- Hinge pin for a sprung finger at the end of a stem-gathering arm. The finger folds by 45° to slip past a new stem, then springs back and holds the bunch.
- The arm's fork: two 8 mm steel plates with 20 mm bores, 38 mm apart inside.
- The finger's hub: 37 mm long, with a steel bearing of 20 mm bore. It must stay free when the pin is secured.
- Load: up to about 11 kN across the pin when the finger is against its stop.
- Secured by a lock nut that survives vibration, and removable with spanners to change a bent finger.
- Rain, frost and bark dust.
- 160 a year.

If the nut squeezed the fork, the hub's 1 mm of free length could be lost. The shank is therefore 54.2 mm long, 0.2 mm more than the 54 mm over the plates. The M12 nut and its washer tighten against the pin's own shoulder, and the fork stays as it was welded.

At 20 mm, the pin bends under about 76 kNmm when 11 kN spreads along the hub, which is some 97 MPa. Bearing is highest in the plate under the head, where the wheel's relief leaves 6 of the 8 mm: 5,500 / (20 × 6) = 46 MPa. Strength is not the limit; wear is. The pin is turned from tempered 42CrMo4, induction hardened and ground to 19.92 mm, with a relief under the head for the wheel.

A plain pin would bring no grease to the steel bearing; in rain and bark dust it would rust and wear, and the finger might no longer spring back. The pin therefore takes an M6 grease nipple in the end of its head, and has a 5 mm way along its axis and a 3 mm cross hole 27 mm from the head's underside, at the middle of the hub. Even if that hole triples the bending stress, 3 × 97 = 291 MPa is well below the steel's yield point of some 750 MPa.

The head is 30 mm across and 5 mm thick. Its two flats, 27 mm apart, take a spanner while the lock nut is turned.

The model, in FreeCAD:

```python
"""Finger pin."""

import math
import FreeCAD as App
import Part
from FreeCAD import Vector

PLAY = 0.08  # off a pin, in its bore
FLOAT = 0.2  # end play at a shoulder
SMALL_PIN_D = 20
ACC_T = 8
ACC_LOW_Z = 299
ACC_HIGH_Z = 345
ACC_GAP = ACC_HIGH_Z - ACC_LOW_Z - ACC_T
HEXAGON = {12: (18, 10.8, 14.9), 16: (24, 14.8, 19.1), 20: (30, 18, 22.8), 24: (36, 21.5, 27.1)}  # ISO 7040 lock nuts: spanner, hexagon's height, height
WASHER = {12: (13, 24, 2.5), 16: (17, 30, 3), 20: (21, 37, 3), 24: (25, 44, 4)}
PITCH = {5: 0.8, 6: 1, 8: 1.25, 10: 1.5, 12: 1.75, 16: 2, 20: 2.5, 24: 3}
HEAD_FLATS = {30: 27, 35: 30, 40: 36, 44: 36, 50: 46}  # hold a round head against its lock nut or keeper


def outline(corners):
    """A face through the corners, each rounded by its radius."""
    points = [Vector(x, 0, z) for x, z, radius in corners]
    bends = []
    for i, (x, z, radius) in enumerate(corners):
        point = points[i]
        if not radius:
            bends.append([point])
            continue
        back = (points[i - 1] - point).normalize()
        ahead = (points[(i + 1) % len(points)] - point).normalize()
        half = back.getAngle(ahead) / 2
        reach = radius / math.tan(half)
        middle = point + (back + ahead).normalize() * (radius / math.sin(half) - radius)
        bends.append([point + back * reach, middle, point + ahead * reach])
    edges = []
    for i, bend in enumerate(bends):
        edges.append(Part.LineSegment(bends[i - 1][-1], bend[0]).toShape())
        if len(bend) == 3:
            edges.append(Part.Arc(*bend).toShape())
    return Part.Face(Part.Wire(edges))


def turned(profile):
    """A turned piece from its half section: corners (diameter, z), with a radius where one is rounded."""
    face = outline([(d / 2, z, sum(radius)) for d, z, *radius in profile])
    return face.revolve(Vector(0, 0, 0), Vector(0, 0, 1), 360)


def wheel_relief(d, ground):
    """The rounded relief for the grinding wheel, from a shoulder at z = 0 to the ground diameter."""
    return [(d - 1.2, 0, 0.5), (d - 1.2, 2, 0.5), (ground, 2)]


def pin_head(d, head, thick):
    """A head below z = 0, and the relief under it."""
    return [(head - 3, -thick), (head, 1.5 - thick), (head, 0), *wheel_relief(d, d - PLAY)]


def thread_end(d, shoulder, size, pitch, length, collar):
    """A shoulder, a collar that centres plate or washer, a relief and the thread."""
    root, relief = round(size - 1.4 * pitch, 1), math.ceil(1.5 * pitch)
    return [(d - PLAY, shoulder - 1), (d - PLAY - 2, shoulder), (size, shoulder), (size, shoulder + collar), (root, shoulder + collar), (root, shoulder + collar + relief), (size, shoulder + collar + relief),
            (size, shoulder + length - pitch), (size - 2 * pitch, shoulder + length), (0, shoulder + length)]


d = SMALL_PIN_D
shoulder = ACC_GAP + 2 * ACC_T + FLOAT
head = 30
thick = 5
size = 12
lip = 0
out = ACC_T + ACC_GAP / 2  # the grease comes out at the middle of the hub

length, collar = math.ceil(WASHER[size][2] + HEXAGON[size][2] + 1.5 * PITCH[size]), WASHER[size][2] - 1
pin = turned([(0, -thick), *pin_head(d, head, thick), *thread_end(d, shoulder, size, PITCH[size], lip + length, lip + collar)])
for y in (-HEAD_FLATS[head] / 2 - head, HEAD_FLATS[head] / 2):
    pin = pin.cut(Part.makeBox(head, head, thick, Vector(-head / 2, y, -thick)))
# M6 for the grease nipple, a way along the axis, and a cross hole
pin = pin.cut(turned([(0, -thick - 1), (6, -thick - 1), (6, 8 - thick), (5, 8 - thick), (5, out + 3), (0, out + 4.5)]))
pin = pin.cut(Part.makeCylinder(1.5, d / 2, Vector(0, -d / 2, out), Vector(0, 1, 0)))

result = pin.removeSplitter()
Part.show(result)
```
